The rear end of a 180 W motor sticks out through the front plate of a food conveyor, where people work. It has to be covered, yet kept cool.

Datum: motor axis on the plate's outer face.

- Motor: 110 mm diameter where it passes the plate, 120 mm from 9 mm further out, standing 79 mm proud
- It can be shifted 12 mm to either side to tension a chain
- The plate's opening for it is 140 mm wide and runs from 60 mm above the axis down through the plate's lower edge, 86 mm below the axis
- Four 4.5 mm holes in the 3 mm plate, 156 mm apart horizontally and 100 mm vertically; screws go in from behind the plate
- A box hangs with its underside 85 mm above the axis
- Water drips and splashes from above; cooling air must still get in
- No screw heads on the outside
- 60 a year

Splash from above and air from below suggest a closed box with vents only underneath. It is folded from 2 mm stainless 304, its corners welded shut: 176 mm wide, 156 mm high and 104 mm deep. That leaves 23 mm behind the motor and 7 mm under the box above.

The two side walls turn inward in 20 mm lips, which lie on the plate. They hold four clinched M4 nuts, so the screws come from behind and the outside stays smooth.

Between the lips 136 mm is free. With the motor fully to one side, its 110 mm body clears a lip by only 1 mm, and its 120 mm end reaches 4 mm behind that lip. So the cover goes straight on only while the motor stands within 8 mm of the middle. Beyond that, it is held 5 mm to the motor's side until the lips have passed the 120 mm end, then slid back in the 9 mm between that end and the plate.

Five slots, 106 x 6 mm, in the bottom wall let in air through about 31 cm².

CAD program (CadQuery, mm):

```python
"""Motor cover. The motor's axis is the z axis; the cover's outer face is on z = 0, the plate's on z = 104, and +x points down."""

import cadquery as cq

SHEET = 2
CLINCH = {4: 5.4, 5: 6.4, 6: 8.7}
MOTOR_COVER, MOTOR_COVER_SCREWS = (156, 176, 104), (100, 156)
BOX_LIP = 20


def block(x, y, z, height):
    """A box centred on the z axis, standing on the given height."""
    return cq.Workplane("XY", origin=(0, 0, z)).box(x, y, height, centered=(True, True, False))


def pan(length, width, depth, t, lip):
    """A folded pan on z = 0, with return lips on its side walls (at +y and -y); the corners and their reliefs are welded shut."""
    a, b = length / 2 - t / 2, width / 2 - t / 2

    # floor and end walls
    ends = block(length, width - 4 * t, 0, depth).edges("|Y and <Z").fillet(2 * t)
    ends = ends.cut(block(length - 2 * t, width, t, depth).edges("|Y and <Z").fillet(t))

    # floor and side walls with their lips
    sides = block(length - 4 * t, width, 0, depth).edges("|X").fillet(2 * t)
    sides = sides.cut(block(length, width - 2 * t, t, depth - 2 * t).edges("|X").fillet(t))
    sides = sides.cut(block(length, width - 2 * lip, depth / 2, depth))

    # walls carried on to the corners
    end_welds = (
        cq.Workplane("XY", origin=(0, 0, 3 * t))
        .pushPoints([(-a, 0), (a, 0)])
        .rect(t, 2 * (b - t / 2 - 0.2))
        .extrude(depth - 3 * t)
    )
    side_welds = (
        cq.Workplane("XY", origin=(0, 0, 3 * t))
        .pushPoints([(0, -b), (0, b)])
        .rect(2 * (a - t / 2 - 0.2), t)
        .extrude(depth - 6 * t)
    )
    return ends.union(sides).union(end_welds).union(side_welds)


screw_holes = (
    cq.Workplane("XY", origin=(0, 0, MOTOR_COVER[2]))
    .rect(*MOTOR_COVER_SCREWS, forConstruction=True)
    .vertices()
    .circle(CLINCH[4] / 2)
    .extrude(-SHEET)
)

# cooling air from below
air_slots = (
    cq.Workplane("YZ", origin=(MOTOR_COVER[0] / 2, 0, 0))
    .pushPoints([(0, z) for z in range(24, 85, 15)])
    .slot2D(100 + 6, 6)
    .extrude(SHEET, both=True)
)

result = pan(*MOTOR_COVER, SHEET, BOX_LIP).cut(screw_holes).cut(air_slots)
```
